This plate closes each end of a 19 inch card cage, 177 mm high. We need 600 a year, one part for both ends. Measure y back from the front rails' face and z up from the lower edge.

- Six rails end on it. Each has an M4 thread at y = 16, 156.6 or 219, z = 5.8 or 171.2, with round seats, 3.5 mm wide and 2.5 deep, 6 mm either side in y. No rail may turn.
- M4 threads also at y = 190.1, z = 43.5 and 133.5 (bars), and y = 87.5, z = 13 and 164 (covers).
- The mounting ear lies outside, with holes at y = 16, z = 5.8, 88.5 and 171.2. Its flange ends at y = 0.34, with a 0.4 mm root radius.
- The rear panel ends at y = 237.66.

Beside the rails 8.6 mm is free; ear, washer and screw head take 5.7. Each ear carries 34 N, centred 120 mm back.

The plate must place six rails, hang the rack from its ear and stay thin. The ear and screw heads leave it 2.9 mm, so I use 2.66 mm 5052-H32 sheet; 3 mm would not fit.

One screw alone would let a rail turn. Two half-sheared bosses, 3.4 mm wide, therefore enter the seats beside each screw. They stand 1.5 mm high, which leaves 1.16 mm of the sheet's thickness joined. A turret punch makes them along with the holes and outline. The plate is then anodised.

Screw holes are 4.5 mm. Behind the ear's middle hole there is no rail, so a 5.4 mm hole takes an M4 clinch nut.

The weight acts 104 mm behind the ear's screws. Besides its share, each outer one takes 34 x 104/165.4 = 21 N, little for M4.

The front edge starts at y = 0.74, clear of the ear's root radius. All holes and bosses are symmetrical about mid-height, so the plate turned over fits the other end.

The part in CadQuery (millimetres):

```python
"""Side plate, drawn flat: x here is the brief's y, and y here is the brief's z. The outer face is at z = 0; the bosses point inward, to +z."""

import cadquery as cq

HEIGHT = 177
DEPTH = 235
MID = HEIGHT / 2
SHEET = 2.66
M25, M3, M4 = 2.5, 3, 4
CLEAR = {M25: 2.8, M3: 3.4, M4: 4.5}
CLINCH_HOLE = 5.4  # for an M4 clinch nut
PORT_Y = 16
PORT_Z = 5.8
BOSS_YS = (10, 22)
BOSS_D = 3.4
BOSS_H = 1.5
GROOVE_Z = 1
EAR_T = 3
EAR_R = 0.4
SIDE_Y = EAR_T - SHEET + EAR_R
VENT_PITCH = 10
VENT_ROWS = 19
TAB_ROW = 6
TAB_Z = 12
TAB_Y = DEPTH / 2 + (TAB_ROW - (VENT_ROWS - 1) / 2) * VENT_PITCH
BOARD_L = 160
SOCKET_HOLES = 90
BACKPLANE_Y = BOARD_L + 15.6
BACKPLANE_T = 2
INSULATOR_T = 3
BACK_RAIL_Y = BACKPLANE_Y - INSULATOR_T
BAR = (19.05, 7.938)
BAR_Y, BAR_ZS = BACKPLANE_Y + BACKPLANE_T + INSULATOR_T, (MID - SOCKET_HOLES / 2, MID + SOCKET_HOLES / 2)


def corners(u0, u1, v0, v1):
    return (u0, v0), (u1, v0), (u1, v1), (u0, v1)


def rail_ports(y):
    """A port of each rail, on the side plate: front rails, backplane rails, rear rails."""
    return [(at, z) for at in (y, BACK_RAIL_Y - y, DEPTH - y) for z in (PORT_Z, HEIGHT - PORT_Z)]


BOSSES = [at for y in BOSS_YS for at in rail_ports(y)]
EAR_NUT = (PORT_Y, MID)
SIDE_HOLES = rail_ports(PORT_Y) + [(BAR_Y + BAR[0] / 2, z) for z in BAR_ZS] + [(TAB_Y, GROOVE_Z + TAB_Z), (TAB_Y, HEIGHT - GROOVE_Z - TAB_Z)]

plate = (
    cq.Workplane("XY")
    .polyline(corners(SIDE_Y, DEPTH + SHEET, 0, HEIGHT))
    .close()
    .pushPoints(SIDE_HOLES)
    .circle(CLEAR[M4] / 2)
    .pushPoints([EAR_NUT])
    .circle(CLINCH_HOLE / 2)
    .extrude(SHEET)
    .pushPoints(BOSSES)
    .circle(BOSS_D / 2)
    .extrude(SHEET + BOSS_H)
    .pushPoints(BOSSES)
    .circle(BOSS_D / 2)
    .cutBlind(BOSS_H)
)

result = plate
```
